Under the front of a robot's load platform, one upright has to carry the platform down to a chassis beam. The beam's top and the platform frame's underside are 237 mm apart. An M8 x 16 screw comes up through the beam's 3 mm sheet, and an M8 x 20 countersunk screw comes down through the 8 mm frame, both on the same axis. The edge of an equipment tray passes 15 mm behind that axis. Size it for the whole 981 N payload, in case the load stands right over it. It must be possible to tighten both screws with hand tools, one after the other: the lower one on the bench, with the beam still loose, and the upper one when the frame is on and nothing can reach the post from the side. Dry indoor use, 100 a year.

This is a plain strut, so I take 20 mm round bar in 6061, faced to 237 mm and tapped M8 at both ends. It leaves 5 mm to the tray's edge.

Strength isn't in question. At the weakest section, through the cross hole, about 195 mm² remain, and 981 N make 5 MPa. What sets the diameter is a good bearing face round an M8 thread.

The screws reach 13 and 12 mm into the bar, and the threads are 18 mm deep, so neither one bottoms before it clamps.

A round bar turns with its screw. A 6 mm cross hole at half height takes a tommy bar, which holds the post while the lower screw is tightened on the bench, and leaves no flats to mill. The bar can't get in for the upper screw and isn't needed there: that screw turns the post the way that tightens the lower one. The ends get 0.5 mm chamfers.

CAD program (build123d, mm):

```python
"""Nose post."""

import functools
from math import radians, tan
from build123d import *

HEIGHT = 329
SHEET = 3
LEAD_IN = 0.5
TOP_T = 6
TOP_Z = HEIGHT - TOP_T
CASTER_H = 75
BEAM_TOP = CASTER_H + SHEET
POST_D = 20
POST_THREAD = 18
TOMMY_D = 6
LOAD_T = 8
LOAD_Z = TOP_Z - LOAD_T
PITCH = {3: 0.5, 4: 0.7, 5: 0.8, 6: 1, 8: 1.25}
UP = (Align.CENTER, Align.CENTER, Align.MIN)
FLIP = Rot(180, 0, 0)


def turned(*points):
    """A half section (radius, z), to be revolved about z."""
    with BuildSketch(Plane.XZ) as sketch:
        Polygon(*points, align=None)
    return sketch.sketch


def tap_drill_depth(d, depth):
    return depth + 4 * PITCH[d]


@functools.cache
def tapped(d, depth):
    """A blind tapped hole down from z = 0, with its tap drill's point."""
    core, drilled = round(d - PITCH[d] + 0.01, 1) / 2, tap_drill_depth(d, depth)
    with BuildPart() as hole:
        revolve(turned((0, 0), (d / 2, 0), (d / 2, -depth), (core, -depth), (core, -drilled), (0, -drilled - core / tan(radians(59)))), Axis.Z)
    return hole.part


def facing(origin, normal, x_dir=None):
    """A place whose z points along normal."""
    return Plane(origin, x_dir=x_dir or ((0, 1, 0) if abs(normal[0]) > 0.9 else (1, 0, 0)), z_dir=normal).location


def tapped_bar(d, length, thread, depth):
    with BuildPart() as bar:
        Cylinder(d / 2, length, align=UP)
        chamfer(bar.edges().filter_by(GeomType.CIRCLE), LEAD_IN)
        with Locations(Pos(0, 0, length), FLIP):
            add(tapped(thread, depth), mode=Mode.SUBTRACT)
    return bar.part


length = LOAD_Z - BEAM_TOP

with BuildPart() as bar:
    add(tapped_bar(POST_D, length, 8, POST_THREAD))
    with Locations(facing((0, 0, length / 2), (1, 0, 0))):
        Hole(TOMMY_D / 2)

result = bar.part
```
